This is the body-side half of a toy's driven 70 mm wheel; 120,000 a year, for indoor floors. Datum: the joint with the outer half, on the axle's centre, plus outward.

- Axle: steel, 2.5 mm, with a straight knurl, 2.65 mm across, from -5.5 to 4.5. The wheel is pushed on from outside. It gets up to 60 mN m, a 90 N outward pull and up to 56 N of radial load.
- Outer half: three pilot bosses for 2.2 mm screws at radius 29.5, 120 degrees apart. Its locating groove spans radius 31.9 to 33.45, 1.3 deep. Its 42 tread bars, 0.5 high, must continue across the joint; one is centred 90 degrees from a screw.
- A clear dome's flange lies on the joint from radius 24.3 to 29.5 and must be clamped.
- A fixed 3 mm lamp, 8.2 from the axis with its tip at -6.6, must light the dome.
- The body's side is at -8.5; a guard leaves radius 36.

The hub decides whether the wheel stays on. I make it 11 mm long, from -6 to 5, to cover the whole knurl. Over 10 mm of knurl, 90 N is 90/(π x 2.5 x 10) = 1.1 MPa of shear, and 60 mN m adds 0.6. The knurl's ridges hold the torque, but they run along the axle, so only friction holds the pull: at a coefficient of 0.2, the hub must keep pressing on the axle with 90/(0.2 x π x 2.5 x 10) = 5.7 MPa. The bore is 2.48 mm, 0.17 under the knurl, with a lead-in on the body side, where the axle enters. ABS relaxes under such a fit, so it is still open whether the grip lasts: wheels that have been stored warm on their axles must pass the 90 N pull before production starts.

Light has to pass close to the axle, so six spokes only 1.8 mm wide cross the space between the hub and a web that starts at radius 15. Their inner edges stop at -4, clear of the lamp.

A full-depth ring at radius 24.7 backs the dome's flange. A 1.2 mm lip enters the outer half's groove with 0.25 mm of play and leads the two together; the screws, with 0.15 mm round them in their holes, centre them. Screw heads sink into recesses from the body side. The half ends at -6.3, 2.2 mm from the body. ABS, injection moulded, forms tread, spokes and hub in one shot.

The model, in CadQuery:

```python
"""Drive wheel half. Of the left wheel: its long hub is pressed on the axle's knurl."""

from math import cos, radians, sin, tan
import cadquery as cq

WALL = 2
DRAFT = 0.6
SMALL = 2.2  # tapping screws
CLEAR = {SMALL: 2.5}
RECESS = {SMALL: 4.6}
AXLE_D = 2.5
WHEEL_R, WHEEL_HALF = 35, 6.3
TREAD_BLOCKS, TREAD_H, TYRE_WALL = 42, 0.5, 2.3
WHEEL_SCREW_R, WHEEL_SCREWS, WHEEL_SEAT = 29.5, 3, 1.8
SPOKES, WEB_R = 6, 15
DOME_R = 24.5
HUB_IN = -6
DRIVE_HUB_OUT = 5
LIP_H = 1.2
GRIP = 0.04


def turned(*points):
    """Revolves an outline of radii and heights about the wheel's axis."""
    return cq.Workplane("XZ").polyline(points).close().revolve(360, (0, 0, 0), (0, 1, 0))


def polar(r, angle):
    return r * cos(radians(angle)), r * sin(radians(angle))


WHEEL_BOLTS = [polar(WHEEL_SCREW_R, 90 + 360 * k / WHEEL_SCREWS) for k in range(WHEEL_SCREWS)]


def tyre():
    """Half of the tread with its side wall, and the ring that clamps the dome."""
    r, h, ring = WHEEL_R - TREAD_H, -WHEEL_HALF, DOME_R + 0.2
    body = (
        cq.Workplane("XZ")
        .moveTo(r, 0)
        .lineTo(r - 0.1, h + 0.8)
        .threePointArc((r - 0.34, h + 0.23), (r - 0.9, h))
        .lineTo(ring + 0.1, h)
        .lineTo(ring, 0)
        .lineTo(ring + 1.5, 0)
        .lineTo(ring + 1.6, h + WALL)
        .lineTo(r - TYRE_WALL - 0.1, h + WALL)
        .lineTo(r - TYRE_WALL, 0)
        .close()
        .revolve(360, (0, 0, 0), (0, 1, 0))
    )
    # a bar across the tread, with a tab at the seam
    block = (
        cq.Workplane("YZ", origin=(r - 1, 0, 0))
        .polyline([(-1.9, 0), (2, 0), (1.9, -2), (0, -3.1), (-0.1, h), (-1.8, h)])
        .close()
        .extrude(WHEEL_R + 1 - (r - 1))
        .intersect(turned((r - 0.8, 0), (WHEEL_R, 0), (WHEEL_R - 0.1, h + 0.9), (r - 0.8, h + 0.1)))
        .val()
    )
    blocks = (
        cq.Workplane("XY")
        .polarArray(0, 0, 360, TREAD_BLOCKS)
        .eachpoint(lambda loc: block.moved(loc))
    )
    return body.union(blocks)


def spoked_half():
    """All of the wheel half but its hub."""
    r = WHEEL_R - TREAD_H - TYRE_WALL
    lip = turned((r, 0), (r + 1, 0), (r + 1, LIP_H), (r, LIP_H))
    outside = cq.Workplane("XY", origin=(0, 0, -WHEEL_HALF)).pushPoints(WHEEL_BOLTS)
    bosses = outside.circle(7.4 / 2).extrude(WHEEL_HALF, taper=DRAFT)
    # the lamp shines between them
    spokes = (
        cq.Workplane("XY")
        .workplane(invert=True)
        .polarArray((2 + DOME_R + 1) / 2, 0, 360, SPOKES)
        .rect(DOME_R + 1 - 2, 1.8)
        .extrude(4, taper=1)
    )
    web = turned((WEB_R, 0), (DOME_R + 1, 0), (DOME_R + 1, -WALL), (WEB_R + 0.1, -WALL))
    recesses = outside.circle(RECESS[SMALL] / 2).extrude(WHEEL_HALF - WHEEL_SEAT, taper=DRAFT)
    clearances = (
        cq.Workplane("XY", origin=(0, 0, -WHEEL_SEAT))
        .pushPoints(WHEEL_BOLTS)
        .circle(CLEAR[SMALL] / 2)
        .extrude(WHEEL_SEAT)
    )
    return (
        tyre()
        .union(lip)
        .union(bosses)
        .union(web)
        .union(spokes)
        .cut(recesses)
        .cut(clearances)
    )


def hub():
    """The hub, with draft each way from the seam, and its bore with a lead-in at the lower end."""
    r, bore_r = (AXLE_D + 4.5) / 2, (AXLE_D - GRIP / 2) / 2
    return turned(
        (bore_r + 0.25, HUB_IN),
        (r - abs(HUB_IN) * tan(radians(1)), HUB_IN),
        (r, 0),
        (r - DRIVE_HUB_OUT * tan(radians(1)), DRIVE_HUB_OUT),
        (bore_r, DRIVE_HUB_OUT),
        (bore_r, HUB_IN + 0.25),
    )


result = spoked_half().union(hub())
```
